The foot of an electric leg must be closed by a part that also passes the leg's thrust, up to 1,800 N either way, into a tubular housing with a seat 82 mm wide and 9 mm deep above which the bore is 80 mm; four radial M3 screws come in 4.5 mm above the outer face. Below hangs a fork with a root of 20 × 34 mm, two M5 threads 25 mm apart and its pin 33 mm from the root, which must end up 31 mm below the outer face. Two screened cables enter through M12 × 1.5 glands, 14 mm across flats, whose 10 mm plugs must pass beside a motor tail of 46 mm diameter that begins 12 mm up; the foot needs an M4 earth screw inside, and 180 are made a year.

With 33 mm from root to pin and 31 mm allowed, the fork has to sink in by 2 mm. I use that as a milled pocket, 0.06 mm over the root, which places the fork and stops it turning. Its corners are relieved, so a square root goes home. Two M5 screws come from inside, countersunk clear of the motor.

The disc is turned from 6061, 81.94 mm by 9 mm. Pushing, it bears on the housing's ledge at about 11 MPa. Pulling, the four M3 screws carry 450 N each in shear, 89 MPa.

Between the motor's tail at 23 mm radius and the housing at 40 mm, the glands sit at 32 mm, 26 mm apart, with room for a spanner. They lie toward one end of the fork's pin, so the swing doesn't carry them into the joint.

Gland threads, rim threads and earth point are cut after anodising: screens and earth need bare metal.

The model, in CadQuery:

```python
"""End cap. The fork's pin runs along y."""

import math
import cadquery as cq

SLIP = 0.06  # play: taken off the disc, added to the fork's pocket
LEAD_IN = 0.5
EDGE = 0.3
PITCH = {3: 0.5, 4: 0.7, 5: 0.8, 6: 1, 8: 1.25}
CLEAR = {3: 3.4, 4: 4.5, 5: 5.5, 6: 6.6, 8: 9}
SUNK_HEAD = 2.24  # ISO 10642: head over thread
DRILL_POINT = 140
FORK_W = 34
FORK_T = 20
FOOT_FORK_L = 33
FOOT_SCREW_Y = 12.5
FOOT_PIN_Z = -31
END_CAP_D = 82
END_CAP_T = 9
RIM_SCREWS = 4
FOOT_SCREW_Z = 4.5
RIM_THREAD = 7
FORK_POCKET, POCKET_RELIEF = FOOT_PIN_Z + FOOT_FORK_L, 5
CABLE_TURN = 90  # from the cables to the fork's plane of swing: they come down beside the fork, one on each side of its pin
CABLE_X, CABLE_Y = 29.5, 13  # the two glands in the end cap, with room for a spanner on each
GLAND_THREAD = 12
CAP_EARTH_R, CAP_EARTH_ANGLE = 33, -70
EARTH_SPOT_D = 10
EARTH_WASHER = (4.3, 8, 0.5)


def point_length(d):
    return d / 2 / math.tan(math.radians(DRILL_POINT / 2))


def drilled_depth(size, depth):
    return depth + 2 * PITCH[size]


def sink_d(size):
    return round(SUNK_HEAD * size + 0.25, 1)


def tapped_rim_hole(size, depth):
    """The cutter for a tapped hole that runs inward along x from the rim."""
    rim, core, floor = END_CAP_D / 2, size - PITCH[size], drilled_depth(size, depth)
    return (
        cq.Workplane("XY", origin=(0, 0, FOOT_SCREW_Z))
        .polyline([
            (rim, 0),
            (rim, size / 2),
            (rim - depth, size / 2),
            (rim - depth, core / 2),
            (rim - floor, core / 2),
            (rim - floor - point_length(core), 0),
        ])
        .close()
        .revolve(360, (0, 0, 0), (1, 0, 0))
    )


FOOT_SCREWS = [(0, side * FOOT_SCREW_Y) for side in (-1, 1)]
CABLE_SIDE = cq.Location((0, 0, 0), (0, 0, 1), -CABLE_TURN)  # glands and earth point are laid out with the glands toward +x; this turns the glands to -y, one end of the pin
CABLE_HOLES = [(CABLE_X, side * CABLE_Y) for side in (-1, 1)]  # power, feedback
GLAND_SEATS = cq.Plane(CABLE_SIDE * cq.Location((0, 0, 0), (1, 0, 0), 180))
earth_angle = math.radians(CAP_EARTH_ANGLE - CABLE_TURN)
CAP_EARTH = (CAP_EARTH_R * math.cos(earth_angle), CAP_EARTH_R * math.sin(earth_angle))

cap = (
    cq.Workplane("XY")
    .circle((END_CAP_D - SLIP) / 2)
    .extrude(END_CAP_T)
    .faces("<Z").edges().chamfer(LEAD_IN)
    .faces(">Z").edges().chamfer(EDGE)
)

# locates and clocks the foot fork
pocket = (
    cq.Workplane("XY")
    .rect(FORK_T + SLIP, FORK_W + SLIP)
    .extrude(FORK_POCKET)
    .union(
        cq.Workplane("XY")
        .rarray(FORK_T - 2, FORK_W - 2, 2, 2)
        .circle(POCKET_RELIEF / 2)
        .extrude(FORK_POCKET)
    )
)
cap = cap.cut(pocket)

top = cq.Workplane("XY", origin=(0, 0, END_CAP_T))
cap = (
    cap.copyWorkplane(top)
    .pushPoints(FOOT_SCREWS)
    .cskHole(CLEAR[5], sink_d(5), 90)
)

# M12 x 1.5, tapped through
cap = (
    cap.copyWorkplane(cq.Workplane(GLAND_SEATS))
    .pushPoints(CABLE_HOLES)
    .cskHole(GLAND_THREAD, GLAND_THREAD + 2 * EDGE, 90)
)

rim_hole = tapped_rim_hole(3, RIM_THREAD)
for k in range(RIM_SCREWS):
    cap = cap.cut(rim_hole.rotate((0, 0, 0), (0, 0, 1), 360 * k / RIM_SCREWS))

# earth point: M4, tapped through, with a spot face for the washer
cap = (
    cap.copyWorkplane(top)
    .pushPoints([CAP_EARTH])
    .cboreHole(4, EARTH_SPOT_D, EARTH_WASHER[2])
)

result = cap
```
